Design the shaft that carries a tool carousel's disc and takes its torque from a gearbox above. Datum: the disc's seating face, z up.

- Disc, below: bore 40 H7, six M6 screws on a 60 circle entering 10 mm. A 6 mm dowel, midway between two screws on that circle, is pressed in here, 10 mm deep.
- 6008 bearings (bore 40, inner ring 48.4 outside) at z = 48 to 63 and 98 to 113, with a spacer between. The lower is pressed on here; the upper is pressed into the housing and must slide on.
- Lock nut M40 x 1.5, 9 high, above the upper bearing, 60 N m.
- Gearbox shaft: 22 diameter, down to z = 93, with a 6 mm key standing 2.5 proud from z = 96 to 124.
- The fixed housing, 79 outside, ends at z = 46.

Torque peaks at 130 N m and reverses. The hung weight is about 420 N. 300 a year.

Torque enters at the top and leaves at the bottom, with two bearings between. One piece of C45 does it, turned and ground on the journals.

The hub is 78 x 45 mm, 1 mm short of the housing. A 39.96 spigot centres the disc. A 45 mm shoulder supports the lower bearing and leaves the edge of its inner ring free for a puller.

The lower journal is 40.01 for pressing, the upper 39.99 for sliding. Between them a 39.5 waist lets the lower bearing pass easily and shortens the grinding. A 3 mm relief ends the thread.

The top 42 mm is bored 22 H7 for the gearbox shaft. The keyway is 5.97 wide, a tight fit for reversing torque. Below that the bore opens to 30. Even if the relief is taken as a tube of 37.6 over 27.6, the keyway's full depth, 130 N m gives under 20 MPa.

The part in build123d (millimetres):

```python
"""Spindle."""

from math import cos, radians, sin
from build123d import *

UP = (Align.CENTER, Align.CENTER, Align.MIN)
DOWN = (Align.CENTER, Align.CENTER, Align.MAX)
M6 = 6
TAP_DEEP, TAP_DRILL, TAP_DRILL_DEEP = 16, 5, 20
LEAD_IN = 1  # chamfer on turned ends and bores
DISC_T = 17
HUB_SPIGOT, HUB_SPIGOT_H, HUB_CIRCLE, HUB_SCREWS = 40, 6, 60, 6
DOWEL_ANGLE = 30
DOWEL_HOLE = 5.98
DOWEL_HOLE_DEEP = 12
HUB_D, HUB_H = 78, 45
BEARING_BORE = 40
BEARING_W = 15
BEARING_SPAN = 50
TIGHT_JOURNAL = BEARING_BORE + 0.01
SLIDING_JOURNAL = BEARING_BORE - 0.01
WAIST_D, WAIST_L = 39.5, 29  # between the journals
SPACER_L = BEARING_SPAN - BEARING_W
SHOULDER_D, SHOULDER_H, SPINDLE_L = 45, 3, 129  # leaves a puller some of the inner ring
RELIEF_D, RELIEF_W = 37.6, 3
KEYED_L, HOLLOW_D, KEYWAY_W, KEYWAY_DEEP = 42, 30, 5.97, 2.8  # keyed hub 22, DIN 6885, 6 P9 for reversing torque
REGISTER_PLAY = 0.04
HUB_SPIGOT_FIT = HUB_SPIGOT - REGISTER_PLAY
SHAFT_D = 22
BEARING_Z = DISC_T + HUB_H + SHOULDER_H
NUT_Z = BEARING_Z + BEARING_SPAN + BEARING_W
RELIEF_Z = NUT_Z - DISC_T - 1
WAIST_Z = BEARING_Z + BEARING_W + (SPACER_L - WAIST_L) / 2 - DISC_T


def ring(circle, count, start=0):
    angles = [radians(start + 360 * k / count) for k in range(count)]
    return [(circle / 2 * cos(a), circle / 2 * sin(a)) for a in angles]


def at(points, z, flip=False):
    """Places on the plane z, looking up, or down if flipped."""
    return [Pos(x, y, z) * Rot(180 * flip, 0, 0) for x, y in points]


HUB_HOLES = ring(HUB_CIRCLE, HUB_SCREWS)
DOWEL = ring(HUB_CIRCLE, 1, DOWEL_ANGLE)[0]


def tapped_hole():
    """What a blind M6 hole takes away, from z = 0 downward."""
    with BuildPart() as hole:
        Cylinder(M6 / 2, TAP_DEEP, align=DOWN)
        Cylinder(TAP_DRILL / 2, TAP_DRILL_DEEP, align=DOWN)
    return hole.part


with BuildPart() as spindle:
    Cylinder(HUB_SPIGOT_FIT / 2, HUB_SPIGOT_H, align=DOWN)
    Cylinder(HUB_D / 2, HUB_H, align=UP)
    Cylinder(SHOULDER_D / 2, HUB_H + SHOULDER_H, align=UP)
    for d, foot, top in ((TIGHT_JOURNAL, 0, WAIST_Z), (WAIST_D, WAIST_Z, RELIEF_Z),  # shaft seats 6008, thread M40 x 1.5
                         (SLIDING_JOURNAL, WAIST_Z + WAIST_L, RELIEF_Z), (BEARING_BORE, RELIEF_Z, SPINDLE_L)):
        with Locations((0, 0, foot)):
            Cylinder(d / 2, top - foot, align=UP)
    with Locations(Pos(0, 0, -HUB_SPIGOT_H) * Rot(180, 0, 0)):
        CounterBoreHole(SHAFT_D / 2, HOLLOW_D / 2, HUB_SPIGOT_H + SPINDLE_L - KEYED_L)
    circles = spindle.edges().filter_by(GeomType.CIRCLE)
    chamfer(circles.group_by(Axis.Z)[0] + circles.group_by(Axis.Z)[-1] + circles.group_by(SortBy.RADIUS)[-1], LEAD_IN)
    with BuildSketch(Plane.XY.offset(RELIEF_Z)):
        Circle(HUB_D / 2)
        Circle(RELIEF_D / 2, mode=Mode.SUBTRACT)
    extrude(amount=RELIEF_W, mode=Mode.SUBTRACT)
    Box(SHAFT_D / 2 + KEYWAY_DEEP, KEYWAY_W, SPINDLE_L, align=(Align.MIN, Align.CENTER, Align.MIN), mode=Mode.SUBTRACT)
    with Locations(at(HUB_HOLES, 0, True)):
        add(tapped_hole(), mode=Mode.SUBTRACT)
    with Locations(at([DOWEL], 0, True)):
        Hole(DOWEL_HOLE / 2, DOWEL_HOLE_DEEP)

result = spindle.part
```
